Each track of our cleaning robot runs between two aluminium side plates, 10 mm thick, with 108 mm between their inner faces. Please design the bar that holds them at that distance. There are four in a track and eight in a robot, so 480 a year.

Each bar sits on the line of a 5.5 mm hole in either plate, and is fitted and removed from outside the plates. The upper run of the belt passes over it: the belt's guide rib is 8.3 mm above the bar's axis and must not rub. Nothing else is close.

When the robot stands across a 25 degree slope, one track passes about 180 N sideways from plate to plate. The place is wet.

At 480 a year this should be the simplest piece possible: 12 mm round bar of 6061-T6, cut, faced to 108 mm and chamfered. The faced ends set the plates' distance, so length is the only dimension that needs care.

An M5 thread in each end, 12 deep, takes a screw through the plate. A 20 mm screw engages by 10 mm, twice its diameter, which suits aluminium threads.

The bar's radius of 6 leaves 2.3 mm to the belt's rib and 3.5 mm of wall round the thread. The 180 N is small: the threaded section has 94 mm², so even one bar alone would see 2 MPa. Both ends are the same, so it can't be fitted the wrong way round.

The model, in FreeCAD:

```python
"""Tie bar."""

import FreeCAD as App
import Part
from FreeCAD import Vector

PLATE_GAP = 108
TIE_D = 12
BAR_THREAD = 12
PITCH = {3: 0.5, 4: 0.7, 5: 0.8, 6: 1, 8: 1.25, 10: 1.5, 12: 1.75}
LEAD_IN = 0.5


def blind_hole(d, depth):
    """A hole that goes down from z = 0 and ends in a drill's point."""
    section = Part.makePolygon([
        Vector(0, 0, -depth - 0.18 * d),
        Vector(d / 2, 0, -depth),
        Vector(d / 2, 0, 0),
        Vector(0, 0, 0),
        Vector(0, 0, -depth - 0.18 * d),
    ])
    return Part.Face(section).revolve(Vector(0, 0, 0), Vector(0, 0, 1), 360)


def tapped(d, thread):
    """A thread that goes down from z = 0, with its core hole running on below it."""
    core, deep = d - PITCH[d], thread + 1.7 * PITCH[d]
    hole = Part.makeCylinder(d / 2, thread, Vector(0, 0, -thread))
    return hole.fuse(blind_hole(core, deep)).removeSplitter()


bar = Part.makeCylinder(TIE_D / 2, PLATE_GAP, Vector(0, 0, -PLATE_GAP / 2))
bar = bar.makeChamfer(LEAD_IN, [e for e in bar.Edges if isinstance(e.Curve, Part.Circle)])

hole = tapped(5, BAR_THREAD).translated(Vector(0, 0, PLATE_GAP / 2))
bar = bar.cut(hole)
bar = bar.cut(hole.rotated(Vector(0, 0, 0), Vector(0, 1, 0), 180))

result = bar
Part.show(result)
```
